This open-fronted box holds a submerged pump against a tub's wall. Datum: wall face, underside of the box, box centre line; y runs along the wall.

- Two wall tabs at y = -55 and 25, 30 wide, from 104.5 to 134 up. Their tongues (from 122 up) stand 1.9 off the wall, and the box hangs behind them. An M4 stud at y = -15, 125 up, locks it.
- Cable gland on the wall at y = 67, 139 up, 17.3 across its corners.
- Pump: 52 square, strapped to the floor on two M4 studs, which are welded on afterwards, 36 from the wall at y = -64 and 14. Its G1/4 outlet leaves at y = -85, 62.2 from the wall, 46.2 up.
- An elbow support is screwed on outside, M4, 13 either side of the outlet and 30 above it.
- The cover's face is 86 from the wall; from 92 up it slopes back at 43°. Its M4 screws are at y = ±93, 76 up.
- Liquid may enter only through the cover's filter.
- Fill levels: 61 up for rinsing, marked at the box's front edge at y = -99; 127 up for soaking, marked on the cover alone.
- 4,000 a year, painted, in alkaline cleaner.

Liquid must not bypass the filter, so the back, sides and floor come from one blank of 1.21 mm DC01, and the sides close to within 0.4 mm of the floor. The tub's wall covers the openings in the back. Four bend reliefs of about 3 mm, two at the floor's back corners and two above the flanges, would still let liquid and grit past the filter, and so would the seams, among them the one between back and wall. I therefore close them all with alkali-resistant sealant, put on after painting: in the floor's reliefs and seams, along the back's sides and foot once the box hangs, and on the flanges, in the reliefs above them, on the floor's front edge and on the sides' top edges just before the cover is screwed on. Whoever takes off the cover or the box must seal it anew. The sealed box also keeps about 0.2 L when the tub is drained, as the filter's lowest holes are 16 mm up. With this many cut-outs and 4,000 a year, I use laser and brake.

The box is 170 mm wide, which puts its side at the pump's outlet. Flanges 14 mm wide at the front take the cover's screws in pressed-in nuts. The sides' top edges follow the cover's 43° slope, about 0.5 mm below it.

To hang it, the back has two slots 31 mm wide and 31.5 mm high. Lifted 14 mm, they pass over the whole tab; lowered, the slot's top edge lands on the tab's slope. The lock stud's hole is a slot with the same 14 mm of travel. A 22 mm wide notch from the top clears the gland.

The outlet hole is 13.5 mm, a close fit round the thread. A notch in one flange shows a fill level.

The part in build123d (millimetres):

```python
"""Pump housing."""

from math import radians, tan
from build123d import *

GA18 = 1.21
STUD_HOLE = 6.5
CLINCH_HOLE = 5.4
G14 = 13.16
RINSE_Z = 732
SOAK_Z = 798  # level for 45 L, the most; its mark lies above the flanges, so it cuts nothing here
SEAM = 0.4
HOUSING_Y, HOUSING_Z, HOUSING_W, HOUSING_D = 60, 671, 170, 86
HOUSING_H = 90
HOUSING_SLOPE = 43
HOUSING_FLANGE = 14
COVER_SCREW_Z = 76
MARK = (10, 2)
TAB_Y, TAB_Z, TAB_W, TAB_FOOT, TAB_TONGUE, TAB_JOG, TAB_PLAY, LOCK = (-55, 25), 122, 30, 14, 12, 3.5, 0.7, (-15, 125)
PUMP_W = 52
PUMP_H = 50
VOLUTE_H = 22
OUTLET_X = 19
SEAT_SCREW = (13, 30)
PUMP_X, PUMP_Z, TAB_GAP = -GA18 - PUMP_H - VOLUTE_H / 2, GA18 + PUMP_W / 2, GA18 + TAB_PLAY
COVER_SCREW_Y, TAB_LIFT = HOUSING_W / 2 + HOUSING_FLANGE - 6, TAB_TONGUE + 2
GLAND_Y = 127
BASE = (Align.CENTER, Align.CENTER, Align.MIN)
SIDES = (-1, 1)


def strip(points, t, radius=None):
    """Section of folded sheet about its middle line; the inside radius is one thickness unless given."""
    with BuildLine() as middle:
        FilletPolyline(*points, radius=(radius or t) + t / 2) if len(points) > 2 else Line(*points)
    with BuildSketch() as section:
        for edge in middle.edges():
            left, right = ([round(edge @ u + (edge % u).rotate(Axis.Z, turn) * t / 2, 5) for u in (0, 0.5, 1)] for turn in (90, -90))
            with BuildLine():
                for side in (left, right):
                    Line(side[0], side[2]) if edge.geom_type == GeomType.LINE else ThreePointArc(*side)
                Line(left[0], right[0])
                Line(left[2], right[2])
            make_face()
    return section.sketch


def fold(plane, points, t, length, radius=None):
    """A folded section on a plane, run out evenly to both sides."""
    with BuildPart() as folded:
        with BuildSketch(plane):
            add(strip(points, t, radius))
        extrude(amount=length / 2, both=True)
    return folded.part


MARKS = [(-HOUSING_W / 2 - HOUSING_FLANGE, z - HOUSING_Z) for z in (RINSE_Z, SOAK_Z)]
OUTLET = Location((PUMP_X, -HOUSING_W / 2, PUMP_Z + OUTLET_X), (90, 0, 0))
SEAT_SCREWS = [(s * SEAT_SCREW[0], SEAT_SCREW[1]) for s in SIDES]

half, side = GA18 / 2, (HOUSING_W - GA18) / 2
left = [(half - HOUSING_D, -HOUSING_W / 2 - HOUSING_FLANGE), (half - HOUSING_D, -side), (-half, -side)]
relief, foot = 2.5 * GA18, GA18 + SEAM  # the sides close up to floor and cover, and sealant fills reliefs and seams, so that the pump draws through the filter
eave, top = (HOUSING_H + 1 + run * tan(radians(HOUSING_SLOPE)) for run in (relief, HOUSING_D - relief))
with BuildPart() as housing:
    add(fold(Plane.XY, left + [(x, -y) for x, y in reversed(left)], GA18, 2 * top))
    with BuildSketch(Plane.XZ):
        Polygon((0, relief), (0, top), (-relief, top), (relief - HOUSING_D, eave), (relief - HOUSING_D, HOUSING_H),
                (-HOUSING_D, HOUSING_H), (-HOUSING_D, foot), (-relief, foot), (-relief, relief), align=None)
    extrude(amount=HOUSING_W, both=True, mode=Mode.INTERSECT)
    add(fold(Plane.XZ, [(-half, 2 * relief), (-half, half), (-HOUSING_D, half)], GA18, HOUSING_W - 2 * relief))
    with Locations((-(HOUSING_D + relief) / 2, 0)):
        Box(HOUSING_D - relief, HOUSING_W, GA18, align=BASE)
    with BuildSketch(Plane.YZ):
        with Locations([(y, TAB_Z - TAB_JOG * TAB_PLAY / TAB_GAP) for y in TAB_Y]):  # the slots wedge on the tabs' joggles
            Rectangle(TAB_W + 1, TAB_FOOT + TAB_JOG + TAB_LIFT, align=(Align.CENTER, Align.MAX))
        with Locations((GLAND_Y - HOUSING_Y, top)):
            RectangleRounded(22, 116, 5)
        with Locations((LOCK[0], LOCK[1] - TAB_LIFT / 2)):
            SlotCenterToCenter(TAB_LIFT, STUD_HOLE, rotation=90)
        with Locations([(s * COVER_SCREW_Y, COVER_SCREW_Z) for s in SIDES]):
            Circle(CLINCH_HOLE / 2)
        with Locations(MARKS):
            Rectangle(*MARK)
    extrude(amount=-HOUSING_D, mode=Mode.SUBTRACT)
    with Locations(OUTLET):
        Hole(G14 / 2 + 0.17, 2 * GA18)
        with Locations(SEAT_SCREWS):
            Hole(CLINCH_HOLE / 2, 2 * GA18)

result = housing.part
```
